- Job: tie two aluminium profiles of a simulator frame together across their joint.
- Both profiles are 30 × 30 mm with flush outer faces. Datum: the joint line. The slot centres lie 15 mm to each side of it.
- Each slot takes an M6 slot nut, and the screws go in from the open face.
- Load: up to 50 N at right angles to the face, passed from one screw to the other.
- The part may not stick out past the two profiles' outer edges, 30 mm from the joint line, since cables run there.
- Indoors, handled by visitors.
- 600 a year.

The plate has to bridge two screws 30 mm apart and stay inside a 60 mm width. I cut it from 3 mm S355 by laser, tumble it so that visitors find no sharp edge, and zinc plate it.

It is 58 × 20 mm, which leaves 1 mm to the profile's edge at each end. The two 6.6 mm holes let M6 screws find their slot nuts. Taking the whole 50 N over the full 30 mm gives 1.5 Nm. The weakest section is at a hole, where 13.4 mm of width is left: 13.4 × 3² / 6 = 20 mm³, so 75 MPa against a yield of 355. The corners are rounded to 3 mm. The plate is symmetrical, so it can't be fitted the wrong way round.

CAD program (CadQuery, mm):

```python
"""Clamp plate."""

import cadquery as cq

BAR = 30
HALF = BAR / 2
SHEET = 3
CORNER_R = 3
STRAP_W = 20
CLEAR = {3: 3.4, 4: 4.5, 5: 5.5, 6: 6.6, 8: 9}
SIDES = (-1, 1)

radius = CORNER_R
thickness = SHEET
holes = [(s * HALF, 0) for s in SIDES]

plate = (
    cq.Workplane("XY")
    .rect(2 * BAR - 2, STRAP_W)
    .extrude(thickness)
    .edges("|Z")
    .fillet(radius)
    .faces(">Z")
    .workplane(origin=(0, 0, thickness))
    .pushPoints(holes)
    .hole(CLEAR[6])
)

result = plate
```
